A stabiliser leg is a channel of 4.8 mm sheet with its cylinder inside. The cylinder's rod eye hangs on a 30 mm pin across the channel, and this part carries one end of that pin in one flange.

From the leg's middle plane: the eye is 40 mm wide, so it ends at 20 and needs 0.5 mm of side play. The flange lies from 46 to 51 mm out, leaning by 1.8°. The pin is 30.04 mm across, is pressed in, and is held by a circlip that sits just beyond 54 mm. The part is fixed to the flange for good.

At 250 bar the 63 mm cylinder pushes with 78 kN, shared by both ends of the pin. The leg works outdoors and in rubble. We need two a leg on four legs, so 1,200 a year.

On the bare flange, 39 kN on a 30 mm pin would press with 39,000 / (30 × 4.8) = 270 MPa, and the pin would bend across the 26 mm between eye and flange. A boss that fills this gap cures the first and stiffens the pin across it. But the boss is held by the flange alone, and sheet this thin gives way to tilting, so the pin must still bear the bending within the eye. From the flange's middle to the middle of half the eye is 38.5 mm: 39 kN × 38.5 mm = 1.5 kNm, or about 570 MPa in a 30 mm pin. The pin is of quenched and tempered 42CrMo4, which yields at about 750 MPa, so it holds; a pin of mild steel would not.

It is a plain ring turned from S355 bar, which welds well to the leg: 44 mm outside, 30 mm bore, 33.5 mm long. Mean bearing pressure falls to 39 MPa. The inner face stands 20.5 mm from the middle and guides the eye with the 0.5 mm asked for. The outer face at 54 mm gives the circlip a square seat, and stands about 3 mm proud of the flange for a weld all round.

The 7 mm wall keeps its grip on the pressed pin. A 0.8 mm chamfer at both ends of the bore leads the pin in, so the ring can go in either way round.

The part in build123d (millimetres):

```python
"""Leg cylinder boss. Z runs outward from its inner face, which stands 20.5 mm from the leg's middle plane."""

import math
from build123d import *

T3 = 3.04
T6 = 6.35
T8 = 7.94
T10 = 9.53
T13 = 12.7
T16 = 15.88
T19 = 19.05
CLEAR = {3: 3.4, 4: 4.5, 5: 5.5, 6: 6.6, 8: 9, 10: 11, 12: 13.5, 16: 17.5}
HALF_WIDTH = 385
CABLE_ARM = (470, 50, 52)
CABLE_ARM_PIN = 15
BASE_X = 600
BASE_Y = 198
SLEEVE_RISE = 14
BELT_WIDTH = 180
TRACK_Y = HALF_WIDTH - BELT_WIDTH / 2
RAIL_GAP = 114
RAIL_IN, RAIL_OUT = TRACK_Y - RAIL_GAP / 2, TRACK_Y + RAIL_GAP / 2
INNER_RAIL = T16  # its tail alone carries the hub motor against the belt's pull
TRACK_SPACER = RAIL_IN - INNER_RAIL - BASE_Y
ROLLER_D = 80
TRACK_COVER_Y = 380
PIN_D, PIN_PLAY, BUSH_D, BUSH_FLANGE, TUBE_D = 40, 0.08, 46, 2, 60
BUSH_PRESS, BUSH_PLAY = 0.07, 0.1  # pressing takes most of the play out of the bore
BOSS_D, BOSS_SPIGOT, BOSS_RISE, SLEEVE_GRIP, SLEEVE_CAP = 66, 54, T6, 12, 4.5
END_PLAY, EYE_WIDTH = 0.5, 60
LONG_TUBE, SHORT_TUBE = 58, 50  # half their lengths
WIDE_FORK, NARROW_FORK = LONG_TUBE + BUSH_FLANGE + END_PLAY, SHORT_TUBE + BUSH_FLANGE + END_PLAY
SMALL_PIN, SMALL_RUNNING, SMALL_BOSS, SMALL_EYE = 30, 30.18, 44, 40
EYE_BUSHES = {PIN_D: ("Eye bush", BUSH_D, 68), SMALL_PIN: ("Small bush", 36, 51)}  # for each pin: its bush, the bush's seat, the outside of the eye
LEG_X = 714
BRACKET_HALF = 54
FOOT_TUBE = 52
FOOT_TUBE_D = 48
PINION_TEETH = 17
MODULE = 5
ARM_1_IN = 47.5
ARM_2_IN = WIDE_FORK
ARM_3_IN = 42
ARM_1_OUT, ARM_2_OUT, ARM_3_OUT, LINK_OUT = ARM_1_IN + T10, ARM_2_IN + T8, ARM_3_IN + T6, NARROW_FORK + T16
CLAMP_POST = 44
CLAMP_POST_D = 19
LOCK_D = 32
LOCK_SLEEVE = 46
LOCK_BORE = 25
LOCK_SEAT = 14
LOCK_PLAY = 0.25
LOCK_CONE = (24.4, 18.8)
ADAPTER_IN = 86
BELL = 36
SLIDE_PAD = (24, 5.7)
PIN_SPANS = {"Turret pin": WIDE_FORK + T19, "Arm 1 pin": ARM_1_OUT + BOSS_RISE, "Wide pin": ARM_2_OUT + BOSS_RISE, "Arm 3 pin": ARM_3_OUT + BOSS_RISE, "Link pin": LINK_OUT}
PINION_FACE = 48
PINION_HUB = 42
SPLINE = (8, 36, 40, 7)
CONE = (37, 33)  # of a pin's end, over 10 mm
LIP = EYE_WIDTH / 2 + END_PLAY


def chamfered(d, z0, z1, c=0.5):
    """A plain diameter with both ends broken; a negative c is a bore's."""
    return [(d - 2 * c, z0), (d, z0 + abs(c)), (d, z1 - abs(c)), (d - 2 * c, z1)]


def both_ends(half):
    """A profile from its upper half."""
    return [(d, -z) for d, z in half[::-1]] + half


def boss_profile(reach):
    return [(BOSS_SPIGOT - 1, -reach), (BOSS_SPIGOT, 0.5 - reach), (BOSS_SPIGOT, 0), (BOSS_D, 0), (BOSS_D, BOSS_RISE - 2), (BOSS_D - 4, BOSS_RISE)], chamfered(PIN_D, -reach, BOSS_RISE, -0.8)


def tube_profile(d, bore, z0, z1):
    return chamfered(d, z0, z1), chamfered(bore, z0, z1, -0.8)


def bush_profile(seat, bore, length):
    """Two go into each eye, and the grease enters between them."""
    return [(seat - 1, -length), (seat + BUSH_PRESS, 1.5 - length), (seat + BUSH_PRESS, -0.5), (seat - 1, 0)], chamfered(bore, -length, 0, -0.8)


def pin_profile(half):
    shoulder = half - SLEEVE_GRIP - 1
    return both_ends([(PIN_D - PIN_PLAY, shoulder - 1.5), (CONE[0] + 0.4, shoulder), (CONE[1], shoulder + 11)]), ()


def clipped_profile(half):
    """Pressed into its lugs; grooves to DIN 471."""
    d = SMALL_PIN + 0.04
    return both_ends([(d, half + 0.2), (28.6, half + 0.2), (28.6, half + 1.8), (d, half + 1.8), (d, half + 4), (d - 2, half + 5)]), ()


WHEEL_HALF, WHEEL_SEAL = 54, (30, 47, 7)  # lip seal to DIN 3760
WHEEL_BORE = both_ends([(40, 32), (46.98, 32), (46.98, WHEEL_HALF - 0.8), (48.6, WHEEL_HALF)])  # N7, for two bearings 6204 and their seals
LOCK_GRIP, LOCK_HALF, COLLET = ADAPTER_IN + T16, ADAPTER_IN - LOCK_PLAY, T16 + LOCK_SEAT - 1
TURNED = {
    "Arm 1 boss": boss_profile(ARM_1_OUT - LIP), "Arm 2 boss": boss_profile(ARM_2_OUT - LIP), "Fork boss": boss_profile(ARM_2_OUT - ARM_2_IN), "Arm 3 boss": boss_profile(ARM_3_OUT - LIP),
    "Long pivot tube": tube_profile(TUBE_D, BUSH_D, -LONG_TUBE, LONG_TUBE), "Short pivot tube": tube_profile(TUBE_D, BUSH_D, -SHORT_TUBE, SHORT_TUBE),
    "Pivot bush": ([(BUSH_D - 1, -36), (BUSH_D + BUSH_PRESS, -34.5), (BUSH_D + BUSH_PRESS, 0), (58, 0), (58, BUSH_FLANGE)], chamfered(PIN_D + BUSH_PLAY, -36, BUSH_FLANGE, -0.8)),
    "Eye bush": bush_profile(BUSH_D, PIN_D + BUSH_PLAY, EYE_WIDTH / 2 - 1.5), "Small bush": bush_profile(EYE_BUSHES[SMALL_PIN][1], SMALL_RUNNING, SMALL_EYE / 2 - 1),
    "Slide pad": (chamfered(SLIDE_PAD[0], 0, SLIDE_PAD[1], 1), ()),
    "Pin sleeve": ([(PIN_D - 0.8, -SLEEVE_GRIP), (PIN_D + 0.05, 1 - SLEEVE_GRIP), (PIN_D + 0.05, 0.5), (46, 0.5), (46, SLEEVE_CAP - 1), (44, SLEEVE_CAP)],
                   [(CONE[0], -SLEEVE_GRIP), (CONE[1] - 0.6, -0.5), (CLEAR[16], -0.5), (CLEAR[16], SLEEVE_CAP)]),
    **{name: pin_profile(half) for name, half in PIN_SPANS.items()},
    "Leg boss": tube_profile(TUBE_D, PIN_D, 0, PIN_SPANS["Wide pin"] - WIDE_FORK), "Leg cylinder boss": tube_profile(SMALL_BOSS, SMALL_PIN, 0, BRACKET_HALF - SMALL_EYE / 2 - END_PLAY),
    "Foot tube": tube_profile(FOOT_TUBE_D, EYE_BUSHES[SMALL_PIN][1], -FOOT_TUBE, FOOT_TUBE),
    "Leg cylinder pin": clipped_profile(BRACKET_HALF), "Foot pin": clipped_profile(FOOT_TUBE + END_PLAY + T10),
    "Bracket sleeve": tube_profile(38, CLEAR[16], 0, LEG_X + BRACKET_HALF + SLEEVE_RISE - BASE_X - T13),
    "Track spacer": tube_profile(44, CLEAR[12], 0, TRACK_SPACER),
    "Cover post": (chamfered(22, 0, TRACK_COVER_Y - T3 - RAIL_OUT - T8), ()), "Clamp post": (chamfered(CLAMP_POST_D, 0, CLAMP_POST), ()),
    "Track roller": (both_ends([(50, 27), (ROLLER_D - 4, 27), (ROLLER_D, 29), (ROLLER_D, WHEEL_HALF - 2), (ROLLER_D - 4, WHEEL_HALF)]), WHEEL_BORE),
    "Idler hub": (chamfered(69, -WHEEL_HALF, WHEEL_HALF, 1), WHEEL_BORE),
    "Wheel shaft": (both_ends([(25, 32), (20.01, 32), (20.01, RAIL_GAP / 2 - 1), (18, RAIL_GAP / 2)]), ()),
    "Dust cap": ([(26, 0), (WHEEL_SEAL[0], 1.5), (WHEEL_SEAL[0], 8.5), (50, 8.5), (50, 10.5), (49, 11)], chamfered(20.2, 0, 11, -0.4)),
    "Holder sleeve": (chamfered(LOCK_SLEEVE, -LOCK_HALF, LOCK_HALF),
                      both_ends([(LOCK_BORE, LOCK_HALF - LOCK_SEAT), (LOCK_D, LOCK_HALF - LOCK_SEAT), (LOCK_D, LOCK_HALF - 0.8), (LOCK_D + 1.6, LOCK_HALF)])),
    "Lock pin": (both_ends([(LOCK_CONE[0] + 0.4, LOCK_GRIP - COLLET - 2), (LOCK_CONE[1] + 0.2, LOCK_GRIP - COLLET + 27)]), ()),
    "Lock collet": ([(LOCK_D - 0.8, -COLLET), (LOCK_D + 0.05, 1 - COLLET), (LOCK_D + 0.05, 0.5), (38, 0.5), (38, SLEEVE_CAP - 1), (36, SLEEVE_CAP)],
                    [(LOCK_CONE[0], -COLLET), (LOCK_CONE[1], 28 - COLLET), (CLEAR[12], 28 - COLLET), (CLEAR[12], SLEEVE_CAP)]),
    "Slew pinion": (chamfered(MODULE * (PINION_TEETH + 2), 0, PINION_FACE), [(SPLINE[1] + 3, 0), (SPLINE[1], 1.5), (SPLINE[1], PINION_HUB), (53, PINION_HUB), (54, PINION_HUB + 0.5), (54, PINION_FACE - 0.5), (55, PINION_FACE)]),
    "Tank port": (chamfered(38, 0, 14), ()),
    "Cable arm pin": (chamfered(CABLE_ARM_PIN - 0.4, -CABLE_ARM[1] / 2, CABLE_ARM[1] / 2), ()),
    "Bell housing": ([(128, -BELL), (130, 1 - BELL), (130, -26), (146, -14), (198, -14), (200, -13), (200, -1), (198, 0)],
                     [(83.55, -BELL), (82.55, 0.5 - BELL), (82.55, -4), (130, -4), (130, -0.5), (131, 0)]),
}


def rounded(corners):
    """A polygon; a corner (x, y, r) is rounded with that radius."""
    points, runs = [Vector(c[0], c[1]) for c in corners], []
    for k, here in enumerate(points):
        radius = corners[k][2] if len(corners[k]) > 2 else 0
        back, on = (points[k - 1] - here).normalized(), (points[(k + 1) % len(points)] - here).normalized()
        half = math.radians(back.get_angle(on)) / 2
        leg = radius / math.tan(half)
        runs.append((here + back * leg, here + (back + on).normalized() * (radius / math.sin(half) - radius), here + on * leg) if radius else (here,))
    return closed(runs)


def closed(runs):
    """The face inside corners and three-point arcs that straight lines join."""
    edges = []
    for run, following in zip(runs, runs[1:] + runs[:1]):
        if len(run) == 3:
            edges.append(Edge.make_three_point_arc(*run))
        if (following[0] - run[-1]).length > 1e-6:
            edges.append(Edge.make_line(run[-1], following[0]))
    face = Face(Wire(edges))
    return face if face.normal_at().Z > 0 else -face


def turned(profile, plane=Plane.XY, mode=Mode.ADD):
    """Revolves a profile of (diameter, z) about a plane's normal."""
    revolve(plane.location * (Plane.XZ * rounded([(p[0] / 2, *p[1:]) for p in profile])), Axis(plane.origin, plane.z_dir), mode=mode)


def lathed(outside, bore=()):
    """Revolves what lies between two profiles that rise along Z."""
    turned(outside + (list(bore) or [(0, outside[0][1]), (0, outside[-1][1])])[::-1])


name = "Leg cylinder boss"

with BuildPart() as part:
    lathed(*TURNED[name])

result = part.part
```
